Three copper busbars run through a row of 400 V cubicles. This part carries them wherever they pass or meet a cubicle's steel side.

Datum: the middle bar's centre.

- Bars 80 mm high, 6 mm thick, 100 mm apart.
- The steel side has a window 250 mm wide and 120 mm high round the bars; at the ends of the row it is closed.
- There the bars stop 9 mm short of the steel. They must be carried and must not touch it.
- Screws of 4.8 mm go into the steel on a pattern 274 mm wide and 40 mm high; two on a diagonal are used, the other two places clear a neighbour's screw points.
- At least 5.5 mm of air and 6.3 mm of surface from copper to steel.
- Bars run warm. Fault forces are taken by separate clamps.
- Yearly need: 2,000.

The part only carries weight and insulates, so a flat plate is enough. GPO-3 laminate resists tracking and heat, and a router cuts outline, slots and holes from 10 mm sheet. A moulded support would need a tool for what is a simple shape.

The plate is 300 x 140 mm and laps the window by 25 mm at the sides and 10 mm above and below.

Each bar gets its own slot, 6.4 mm wide and 85 mm long. A round cutter leaves round ends, so the slot is longer than the bar to clear its square corners. From slot to the window's edge there are still 17 mm of surface.

All four screw holes are drilled, so the same plate suits either diagonal and either side of a wall. At the ends of the row two plates are stacked. The outer holds the inner 10 mm off the steel, so bars that stop 9 mm short still pass right through the inner. The outer's slots open onto the closed steel, so here copper and steel are only 9 mm apart, through air and along the slot: still more than the 5.5 and 6.3 mm asked.

The part in CadQuery (millimetres):

```python
"""Busbar support. The middle bar's centre is at y = 77, z = 0; x = 0 is half way through the plate."""

import cadquery as cq


def about(size, middle=0):
    return middle - size / 2, middle + size / 2


def row(count, pitch, middle=0):
    return [middle + (k - (count - 1) / 2) * pitch for k in range(count)]


def grid(first, second):
    return [(a, b) for a in first for b in second]


CLEAR = 5.5
BAR = 80
BAR_T = 6
PAD_Y = (65, 80)
MAIN_Y = row(3, 100, PAD_Y[1])
SUPPORT_SCREWS = grid(about(274, MAIN_Y[1] - BAR_T / 2), about(40))


def bar_slots(size, thickness, spots, play=0.4, turn=90):
    """Routed slots whose round ends clear the corners of a bar."""
    return (
        cq.Workplane("YZ")
        .pushPoints(spots)
        .slot2D(size[0] + size[1] - 1, size[1] + play, turn)
        .extrude(thickness / 2, both=True)
    )


plate = (
    cq.Workplane("YZ")
    .center(MAIN_Y[1] - BAR_T / 2, 0)
    .rect(300, 140)
    .extrude(5, both=True)
    .edges("|X")
    .fillet(6)
)
slots = bar_slots((BAR, BAR_T), 10, [(y - BAR_T / 2, 0.4) for y in MAIN_Y])
screws = (
    cq.Workplane("YZ")
    .pushPoints(SUPPORT_SCREWS)
    .circle(CLEAR / 2)
    .extrude(5, both=True)
)

result = plate.cut(slots).cut(screws)
```
